A curved carrying handle stands on the domed shell of a pool robot. Between the handle's foot and the shell there is a gap that needs a neat flange.
- The foot's bar is about 27 mm wide, and its underside follows the shell's given surface 2.1 mm above it.
- A spigot comes down through the gap at x 87, y 138 from the robot's centre. It is 8.5 mm across at z 153 and widens upward by 0.6° a side.
- The handle's own mould opens vertically and can't form a flange wider than the bar.
- The flange must cover the foot all round and pass up to 40 N from foot to shell when the handle is pressed down.
- Sun and chlorinated water.
- Two per robot, 40,000 a year.

Because the handle's mould can't release a wider flange, the flange is a piece of its own, welded under the foot. ASA resists sunlight.

It is an oval of about 52 x 31 mm, turned by 50° in plan. The bar meets the sloping shell at a slant, so its footprint is some 43 mm long and lies about 3 mm off the spigot, toward the handle's grip. At that end the foot would overhang an oval of 40 x 31 mm centred on the spigot by 4 to 5 mm, above an open gap of 2.1 mm. So the oval is longer and its centre lies at x 89, y 136, while the hole stays on the spigot; that leaves a margin of about 2 mm. Both faces copy the shell's surface. It is 2 mm thick, measured vertically, with 0.05 mm left free below and above, so it fills the gap without lifting the foot.

The hole starts from 8.9 mm at the spigot's lower end and opens upward by 1° a side, a little faster than the spigot, so the two can't jam. At 40 N the pressure over some 1200 mm² is negligible, so no ribs are needed. The edge is drafted for a plain two-plate injection mould.

CAD program (build123d, mm):

```python
"""Left collar."""

import math
from bisect import bisect
from functools import cache
from itertools import accumulate
from build123d import *

DRAFT = 1  # degrees, on bosses and ribs
BOSS = 8.5
SKIN = {
    "rim": [(200, 0, 34), (200, 60, 34), (200, 120, 34), (200, 168, 34), (200, 190, 34), (200, 200, 34), (189, 201, 34), (145, 204, 34), (98, 207, 34), (48, 209, 34), (0, 209, 34)],
    "seam": [(199, 0, 50), (199, 60, 50), (199, 120, 50), (199, 168, 50), (199, 190, 50), (199, 199, 50), (188, 200, 52), (145, 203, 68), (98, 205, 86), (48, 206, 106), (0, 206, 116)],
    "skirt": [(196, 0, 70), (196, 60, 70), (196, 120, 70), (196, 167, 70), (196, 188, 68), (195, 197, 67), (185, 198, 71), (143, 201, 85), (97, 202, 101), (48, 203, 118), (0, 203, 128)],
    "shoulder": [(185, 0, 87), (185, 60, 87), (185, 120, 87), (185, 164, 86), (185, 184, 83), (184, 194, 81), (176, 197, 83), (139, 199, 95), (95, 200, 109), (47, 201, 127), (0, 201, 135)],
    "deck": [(175, 0, 90), (175, 59, 90), (175, 118, 90), (173, 159, 90), (170, 177, 89), (166, 187, 89), (159, 190, 91), (132, 192, 98), (93, 194, 113), (46, 197, 133), (0, 198, 141)],
    "before crease": [(170, 0, 91), (170, 58, 91), (167, 115, 91), (160, 152, 92), (153, 170, 93), (148, 180, 93), (139, 184, 96), (121, 187, 101), (90, 191, 116), (45, 195, 138), (0, 196, 146)],
    "crease": [(167, 0, 91), (167, 58, 91), (164, 114, 92), (157, 150, 93), (151, 168, 94), (145, 178, 94), (137, 182, 97), (119, 185, 102), (88, 189, 120), (44, 193, 143), (0, 194, 151)],
    "after crease": [(164, 0, 96), (164, 57, 96), (161, 113, 97), (154, 149, 99), (148, 166, 99), (143, 176, 100), (135, 180, 104), (117, 183, 110), (86, 187, 127), (43, 191, 149), (0, 192, 157)],
    "low hood": [(146, 0, 120), (145, 55, 120), (141, 108, 121), (136, 143, 122), (131, 162, 123), (126, 173, 125), (118, 177, 128), (103, 180, 133), (77, 184, 145), (40, 187, 161), (0, 188, 167)],
    "high hood": [(126, 0, 144), (124, 50, 145), (118, 100, 149), (110, 133, 151), (105, 154, 151), (100, 167, 150), (93, 172, 152), (82, 176, 156), (62, 178, 164), (34, 180, 174), (0, 181, 178)],
    "before scoop": [(112, 0, 157), (107, 45, 160), (93, 90, 167), (82, 120, 172), (78, 142, 173), (74, 157, 170), (69, 164, 170), (60, 167, 173), (47, 169, 177), (26, 170, 181), (0, 170, 183)],
    "scoop foot": [(107, 0, 162), (102, 43, 165), (87, 86, 171), (74, 115, 176), (69, 136, 177), (65, 149, 177), (60, 155, 177), (53, 158, 179), (41, 159, 182), (23, 160, 185), (0, 160, 185)],
    "scoop top": [(103, 0, 185), (98, 41, 186), (83, 82, 187), (69, 110, 187), (63, 130, 184), (59, 142, 183), (54, 147, 183), (47, 150, 184), (36, 151, 186), (20, 152, 187), (0, 152, 187)],
    "crown": [(89, 0, 193), (85, 36, 193), (72, 71, 193), (59, 95, 193), (52, 111, 191), (46, 120, 190), (40, 125, 190), (33, 128, 191), (24, 130, 192), (13, 131, 192), (0, 131, 192)],
    "under cover": [(61, 0, 201), (58, 25, 201), (51, 48, 201), (42, 62, 201), (35, 70, 201), (29, 76, 201), (23, 80, 201), (17, 83, 201), (12, 84, 201), (6, 86, 201), (0, 86, 201)],
}
SKIN_RINGS = 48
HANDLE_FOOT = (87, 138)
FOOT_SEAT_Z = 153
COLLAR_A, COLLAR_B, COLLAR_TURN, COLLAR_T, COLLAR_GAP = 26, 15.5, -50, 2, 0.05
COLLAR_MIDDLE = (89, 136)  # off the spigot, as the bar meets the sloping shell at a slant
BASE = (Align.CENTER, Align.CENTER, Align.MIN)


def lean(height, draft=DRAFT):
    return abs(height) * math.tan(math.radians(draft))


def cone(d, height, mode=Mode.ADD, draft=DRAFT):
    """A boss or hole at the current locations: d across where it starts, narrowing over its height (downward if negative)."""
    Cone(d / 2, d / 2 - lean(height, draft), abs(height), rotation=(180 * (height < 0), 0, 0), align=BASE, mode=mode)


def oval(*rows, at=(0, 0), turn=0):
    """A body through ellipses (z, half axis in x, half axis in y), straight from one to the next."""
    with BuildPart() as body:
        for z, a, b in rows:
            with BuildSketch(Plane.XY.offset(z)):
                with Locations(at):
                    Ellipse(a, b, rotation=turn)
        loft(ruled=True)
    return body.part


def full_ring(quarter):
    half = [Vector(x, y, z) for x, y, z in quarter] + [Vector(-x, y, z) for x, y, z in quarter[-2:0:-1]]
    return half + [Vector(-p.X, -p.Y, p.Z) for p in half]


@cache
def skin(inset=0.0):
    """The solid under the shell's outer surface, or under one that lies inset below it."""
    net = [full_ring(quarter) for quarter in SKIN.values()]
    last, count = len(net) - 1, len(net[0])

    def moved(i, j):
        point = net[i][j]
        around = (net[i][(j + 1) % count] - point).normalized() + (point - net[i][j - 1]).normalized()
        upward = sum(((net[k + 1][j] - net[k][j]).normalized() for k in (i - 1, i) if 0 <= k < last), Vector())
        inside = point - around.cross(upward).normalized() * inset
        return inside if 0 < i < last else Vector(inside.X, inside.Y, point.Z - inset)

    knots = [0] * 3 + list(range(last - 1)) + [last - 2] * 3
    ribs = [Edge.make_bspline([moved(i, j) for i in range(last + 1)], knots, 3) for j in range(count)]
    curves = [rib.geom_adaptor() for rib in ribs]

    def ring(t):
        return [Vector(curve.Value(t)) for curve in curves]

    # The loft runs through evenly spaced rings, which keeps it fair.
    fine = [ring(k / 10) for k in range(10 * (last - 2) + 1)]
    run = [0, *accumulate(sum((p - q).length for p, q in zip(a, b)) for a, b in zip(fine, fine[1:]))]
    spots = [(min(bisect(run, s), len(run) - 1) - 1, s) for s in (run[-1] * k / SKIN_RINGS for k in range(SKIN_RINGS + 1))]
    rings = [ring((k + (s - run[k]) / (run[k + 1] - run[k])) / 10) for k, s in spots]
    return Solid.make_loft([Wire([Edge.make_bspline(points, range(count + 1), 3, periodic=True)]) for points in rings])


def over_shell(lift):
    return skin().moved(Location((0, 0, lift)))


side = 1

# The flange of a handle's foot would undercut the bar, so it is moulded apart and welded on
at, middle = (HANDLE_FOOT[0], side * HANDLE_FOOT[1]), (COLLAR_MIDDLE[0], side * COLLAR_MIDDLE[1])
with BuildPart() as plate:
    add(oval((140, COLLAR_A + 0.5, COLLAR_B + 0.5), (190, COLLAR_A - 0.5, COLLAR_B - 0.5), at=middle, turn=side * COLLAR_TURN))
    add(over_shell(COLLAR_T + COLLAR_GAP), mode=Mode.INTERSECT)
    add(over_shell(COLLAR_GAP), mode=Mode.SUBTRACT)
    with Locations((*at, FOOT_SEAT_Z)):
        cone(BOSS + 0.4, 30, Mode.SUBTRACT, -DRAFT)

result = plate.part
```
